This gear carries the steering motion into a planetary set on a tracked desk model. Distances run outward from the chassis side, along the main axis.
- Journal: 16 mm, up to the sun gear's face at 9.0 mm. The ring turns freely on it.
- Thrust washer, 22 mm across, standing 0.5 mm proud of the chassis.
- Planet carrier: a plate from 3.0 to 8.7 mm, reaching 27.5 mm from the axis, with a 20.4 mm centre hole.
- Three planets, 18 teeth, module 1, on a 21 mm radius, from 9.0 to 17.2 mm.
- Driving pinion: 26 teeth, module 1, addendum 1.15, axis 49 mm away, from 0.7 to 10.3 mm.
- Sprocket disc from 20.5 mm.

The bearings' play can spread the pinion's centres by half a millimetre. Torque reaches 1.8 N m for seconds in a jam. Speed is under 30 rpm, greased, indoors. Quantity: 200 a year.

One cup does both jobs: 72 teeth outside for the pinion, since 2 x 49 - 26 = 72, and 60 inside for the planets, since 2 x 21 + 18 = 60. It is printed in PETG with its closed face down, so both rows of teeth stand upright and need no support.

The web is 2 mm, which leaves 0.3 mm to the carrier. The hub passes through the carrier's hole, so it is 20 mm outside with a 16.3 mm bore, and its 8 mm length stops 0.3 mm short of the sun. The rim is 16 mm wide and covers all but 0.5 mm of the planets.

The outer teeth have a long addendum of 1.15 to stay in mesh when the bearings' play opens the centres. The inner teeth are cut short to 0.8, which leaves 0.45 mm over the planets' roots. Between both roots 3.35 mm of rim remains. In a jam the pinion pushes with 1.8/0.036 = 50 N, about 12 MPa in a tooth.

CAD program (build123d, mm):

```python
"""Ring gear. Its closed face is z = 0, 0.7 mm out from the chassis side; z points outward."""

from math import acos, cos, pi, radians, sin, tan
from build123d import *

UP = (Align.CENTER, Align.CENTER, Align.MIN)
FINE = 0.3  # on the diameter of a running bore, where journal and bore are both printed upright
END_PLAY = 0.3
LEAD_IN = 0.5
PRESSURE = radians(20)
BACKLASH = 0.25
MODULE = 1
RING_TEETH = 72
LONG_TEETH = dict(addendum=1.15, dedendum=1.4)  # this pair stays in mesh with all its bearings' play taken up
INNER_TEETH = 60
JOURNAL_D = 16  # the journal that the ring turns on
RING_W = 16
RING_WEB = 2
HUB_D = 20
RING_HUB = 8


def polar(radius, angle):
    return radius * cos(angle), radius * sin(angle)


def tooth_edges(module, teeth, root, tip, thinning, centre=0.0):
    """Both flanks and the tip of one involute tooth, from root to root."""
    base = module * teeth / 2 * cos(PRESSURE)

    def flank(radius, hand):
        roll = acos(min(base / radius, 1))
        half = (pi / 2 - thinning / module) / teeth + tan(PRESSURE) - PRESSURE - tan(roll) + roll
        return polar(radius, centre + hand * half)

    start = max(base, root)
    edges = [Edge.make_three_point_arc(flank(tip, -1), polar(tip, centre), flank(tip, 1))]
    for hand in (-1, 1):
        edges.append(Edge.make_three_point_arc(*(flank(r, hand) for r in (start, 0.6 * start + 0.4 * tip, tip))))
        if root < start:
            edges.append(Edge.make_line(flank(root, hand), flank(start, hand)))
    return edges, flank(root, -1), flank(root, 1)


def spur_face(teeth, addendum=1.0, dedendum=1.25, thinning=BACKLASH / 2):
    """Outline of a spur gear with a tooth on +x."""
    root, tip, step = MODULE * (teeth / 2 - dedendum), MODULE * (teeth / 2 + addendum), 2 * pi / teeth
    row = [tooth_edges(MODULE, teeth, root, tip, thinning, k * step) for k in range(teeth)]
    lands = [Edge.make_line(row[k - 1][2], row[k][1]) for k in range(teeth)]
    face = Face(Wire([edge for tooth in row for edge in tooth[0]] + lands))
    return face if face.normal_at().Z > 0 else -face


def bore(diameter, start, end, plane=Plane.XY, lead=(LEAD_IN, LEAD_IN)):
    """Cutter for a hole along the plane's normal, with a lead-in at each end that has one."""
    r, way = diameter / 2, 1 if end > start else -1
    points = [(0, start), (r + lead[0], start), (r, start + way * lead[0]), (r, end - way * lead[1]), (r + lead[1], end), (0, end)]
    outline = Wire.make_polygon([(x, 0, z) for x, z in dict.fromkeys(points)])
    return Solid.revolve(Face(outline), 360, Axis.Z).moved(plane.location)


def rim(part, z, radius):
    """The circular edges of that radius at height z."""
    return [e for e in part.edges().filter_by(GeomType.CIRCLE) if abs(e.radius - radius) < 1e-3 and abs(e.arc_center.Z - z) < 1e-3]


with BuildPart() as ring:
    extrude(spur_face(RING_TEETH, **LONG_TEETH), amount=RING_W)
    with BuildSketch(Plane.XY.offset(RING_WEB)):
        add(spur_face(INNER_TEETH, addendum=1.25, dedendum=0.8, thinning=-BACKLASH / 2), rotation=180 / INNER_TEETH)
    extrude(amount=RING_W, mode=Mode.SUBTRACT)
    Cylinder(HUB_D / 2, RING_HUB, align=UP)
    chamfer(rim(ring, RING_HUB, HUB_D / 2), END_PLAY)
    add(bore(JOURNAL_D + FINE, 0, RING_HUB, lead=(LEAD_IN, END_PLAY)), mode=Mode.SUBTRACT)

result = ring.part
```
